Each bracing foot of a demolition robot is held down in its crossbeam by one removable cross bar, so that the foot can be taken off to pass a narrow door.

- The beam's two plates are 15 mm thick, 121 mm apart inside, with 30.4 mm holes in line.
- The foot lies between them and bears up against the bar over the middle 80 mm. Its top slopes 17.5° down outboard there, so the bar's push, square to the slope, passes 126 mm from the foot's heel. Two M12 bolts through the beam's floor keep the foot from sliding inboard.
- Worst load: 14 kN up at the foot's tip, 329 mm outboard of the bar. The foot's heel rests on the beam 172 mm inboard.
- A 40 mm cap closes each end against the plate's outer face. It has a central 11 mm countersunk hole, and nothing may stand out behind it.
- Mud, rubble and water; fitted and removed on site with hand tools.
- 120 a year.

Levering about the heel multiplies the tip load: without friction on the slope, 14 × (329 + 172) / 126 = 56 kN on the bar. Spread over 80 mm and carried at the plates' middles, 136 mm apart, it bends the bar with 28 kN × 48 mm = 1,344 N m. A 30 mm round has a section modulus of 2,651 mm³, so the stress is 507 MPa. That would yield S355. Quenched and tempered 42CrMo4, which yields at 750 MPa in this size, carries it, so the hole need not grow.

The bar is turned to 30 mm, 0.4 mm under the holes, so it slides out by hand once a cap is off. Its length is 151 mm, flush with both outer faces, and the caps lie flat. Each end has an M10 thread 25 mm deep for the cap's screw, with 5 mm of drilled run-out below. One-millimetre chamfers lead the bar through the second plate.

The model, in FreeCAD:

```python
"""Foot bar."""

import FreeCAD as App
import Part
from FreeCAD import Vector

PITCH = {3: 0.5, 4: 0.7, 5: 0.8, 6: 1, 8: 1.25, 10: 1.5, 12: 1.75, 16: 2, 20: 2.5}
LEAD_IN, TAP_RUN = 1, 5  # the second: how far a blind hole goes on under its thread
FOOT_BAR = 30
PIN_THREAD, PIN_THREAD_L = 10, 25
BEAM_T = 15
FOOT_W = 120
BEAM_IN = FOOT_W / 2 + 0.5


def turned(*profile):
    """A piece turned about z from its half section, as (r, z)."""
    points = [Vector(x, 0, z) for x, z in profile]
    section = Part.Face(Part.makePolygon(points + points[:1]))
    return section.revolve(Vector(0, 0, 0), Vector(0, 0, 1), 360)


def tapped_pin(half, *rim):
    """rim: its half section from an end's edge inward."""
    core = (PIN_THREAD - PITCH[PIN_THREAD]) / 2
    end = [
        (0, half - PIN_THREAD_L - TAP_RUN),
        (core, half - PIN_THREAD_L - TAP_RUN),
        (core, half - PIN_THREAD_L),
        (PIN_THREAD / 2, half - PIN_THREAD_L),
        (PIN_THREAD / 2, half),
        *rim,
    ]
    return turned(*[(x, -y) for x, y in end], *end[::-1])


r, half = FOOT_BAR / 2, BEAM_IN + BEAM_T

result = tapped_pin(half, (r - LEAD_IN, half), (r, half - LEAD_IN))
Part.show(result)
```
